Please design the roller body for the tracks of a floor robot. One body serves as drive roller and as idler; we need 800 a year.

The belt is 128 mm wide and 3 mm thick, and its outer face must run 41 mm from the roller's axis. Inside the belt, on its centreline, runs a guide 8 mm wide at the root, 5 at the tip and 5 high. The roller turns between two bars 131 mm apart.

Each end must take, centred on the axis, either a pressed hub of 65.1 mm diameter and 15 mm length, or a 65 mm bearing and a 65 mm seal, each 7 mm wide. In the drive roller a fixed tube of 50 mm diameter lies inside.

Worst load is 1,600 N across the roller, with 18 N m of torque. It runs at 33 rpm in sand and cement slurry.

The belt fixes the outside: 41 less 3 gives a radius of 38, so 76 mm diameter. A length of 129 leaves 1 mm to each bar.

I turn it from 6061-T6 tube, which saves boring out a solid bar and keeps the machine light. Both ends get the same seat, 65 mm by 15 deep, so one piece suits both rollers. The bore between them is 60 mm. It clears the fixed tube by 5 mm all round and leaves a shoulder for hub or bearing. The mouths have 0.5 mm chamfers to start the press fits.

The guide runs in a central groove 9 mm wide and 5.5 deep, with 0.5 mm to spare at each flank and under the tip. This is the thinnest section, with a 2.5 mm wall. Spread over the length, 1,600 N bends it with 26 N m (1,600 × 0.129 / 8), which gives about 3.5 MPa on a 65/60 ring. The belt face is knurled for grip.

The part in FreeCAD (millimetres):

```python
"""Roller tube."""

import FreeCAD as App
import Part
from FreeCAD import Vector

LEAD_IN = 0.5
TRACK_IN, TRACK_OUT = 35, 174  # between the hangers of one track
ROLLER_D = 76
BAR_T = 4
TRACK_ROOM = TRACK_OUT - TRACK_IN - 2 * BAR_T
ROLLER_L, ROLLER_BORE, HUB_L, HUB_D = TRACK_ROOM - 2, 60, 15, 65  # each end takes a hub, or a bearing 6810 and its seal
GUIDE_H = 5
GROOVE_W = 9

roller_r, bore_r, hub_r = ROLLER_D / 2, ROLLER_BORE / 2, HUB_D / 2
groove_r = roller_r - GUIDE_H - 0.5
groove_z = (ROLLER_L - GROOVE_W) / 2

# The section as (radius, z); knurled to grip the belt; the knurl isn't drawn
outside = [
    (roller_r - LEAD_IN, 0),
    (roller_r, LEAD_IN),
    (roller_r, groove_z),
    (groove_r, groove_z),
    (groove_r, groove_z + GROOVE_W),
    (roller_r, groove_z + GROOVE_W),
    (roller_r, ROLLER_L - LEAD_IN),
    (roller_r - LEAD_IN, ROLLER_L),
]
inside = [
    (hub_r + LEAD_IN, 0),
    (hub_r, LEAD_IN),
    (hub_r, HUB_L),
    (bore_r + LEAD_IN, HUB_L),
    (bore_r, HUB_L + LEAD_IN),
    (bore_r, ROLLER_L - HUB_L - LEAD_IN),
    (bore_r + LEAD_IN, ROLLER_L - HUB_L),
    (hub_r, ROLLER_L - HUB_L),
    (hub_r, ROLLER_L - LEAD_IN),
    (hub_r + LEAD_IN, ROLLER_L),
]
points = [Vector(r, 0, z) for r, z in outside + inside[::-1]]
section = Part.Face(Part.makePolygon(points + points[:1]))

result = section.revolve(Vector(0, 0, 0), Vector(0, 0, 1), 360)
Part.show(result)
```
